- Lines the front wall of a steel box in which a rock breaker's percussion cell floats. It keeps steel off steel.
- Datum: the cell's axis and foot.
- The wall is 115.5 mm from the axis. The cell's face, 210 mm wide and 1,265 mm high with 25 mm corner radii (5 mm from height 1,060 up), is 105 mm from it and needs about 1 mm of play.
- Side liners leave 212 mm of width. Height is free from −25 to 1,325 mm.
- A steel peg, 20 mm in diameter, stands 7 mm out of the wall at height 60.
- Tools must pass at height 160, 48 mm to each side (14 mm drift), and at heights 105 and 215 in the middle (grease coupler, 22 mm pocket).
- Load: about 35 kN near the foot, with shock.
- The cell is lowered in from above.
- 60 a year; oil, dust and damp.

The liner has to take shock, slide, and wear in place of the steel. PA6 does all three. At 60 a year it is routed from cast sheet, with no mould.

The sheet is skimmed to 9.5 mm, since raw sheet varies too much to leave a steady 1 mm of play. The liner is 206 mm wide, which leaves 3 mm on each side. Near the foot, 35 kN over the cell's 160 mm flat and 200 mm of height is about 1.1 MPa.

Nylon swells with damp and heat. The liner is therefore held at one point only, pressed onto the peg through a 19.9 mm hole, and can grow upward. It runs from −22 to 1,290 mm, so 35 mm stays free above it and 3 mm below. The peg ends 2.5 mm below its surface and can't touch the cell until that much has worn away; the liner must be renewed before then.

Those gaps are sized for the swelling. Soaked PA6 grows by about 2%, and 40 °C of warming adds 0.3%. That is 28 mm above the peg, 2 mm below it and 5 mm across, where 35, 3 and 6 mm are free. A liner 210 mm wide that ran from −25 to 1,305 mm would need 29, 2 and 5 mm and have only 20, 0 and 2 mm, so it would jam and bow toward the cell. The shorter one still covers the cell's whole height.

Two 22 mm holes pass the drift and two 30 mm holes the grease gun. A 6 mm chamfer along the top edge guides the cell in.

The part in CadQuery (millimetres):

```python
"""Front liner: x runs across it, y up from the cell's foot, and z from the wall (z = 0) toward the cell."""

import cadquery as cq

LINER = 9.5
LINER_WIDTH, LINER_FOOT, LINER_TOP = 206, -22, 1290  # soaked and warm, the nylon grows by 2.3% and still has room
RETAINER_Z = 160
RETAINER_SIDE = 48
DRIFT = 14
PASTE_Z = (105, 215)
NIPPLE_POCKET = (22, 15)
LINER_LEAD = 6
PEG, PEG_Z, PEG_PRESS = 20, 60, 0.1  # each nylon liner is pushed onto one peg, and is free to grow upward

front_openings = (  # for a drift and the grease gun
    cq.Workplane("XY")
    .pushPoints([(side * RETAINER_SIDE, RETAINER_Z) for side in (-1, 1)])
    .circle((DRIFT + 8) / 2)
    .extrude(LINER)
    .pushPoints([(0, z) for z in PASTE_Z])
    .circle((NIPPLE_POCKET[0] + 8) / 2)
    .extrude(LINER)
)
peg = cq.Workplane("XY").center(0, PEG_Z).circle((PEG - PEG_PRESS) / 2).extrude(LINER)

result = (
    cq.Workplane("XY", origin=(0, LINER_FOOT, 0))
    .box(LINER_WIDTH, LINER_TOP - LINER_FOOT, LINER, centered=(True, False, False))
    .cut(front_openings)
    .cut(peg)
    .faces(">Y")
    .edges(">Z")
    .chamfer(LINER_LEAD)
)
```
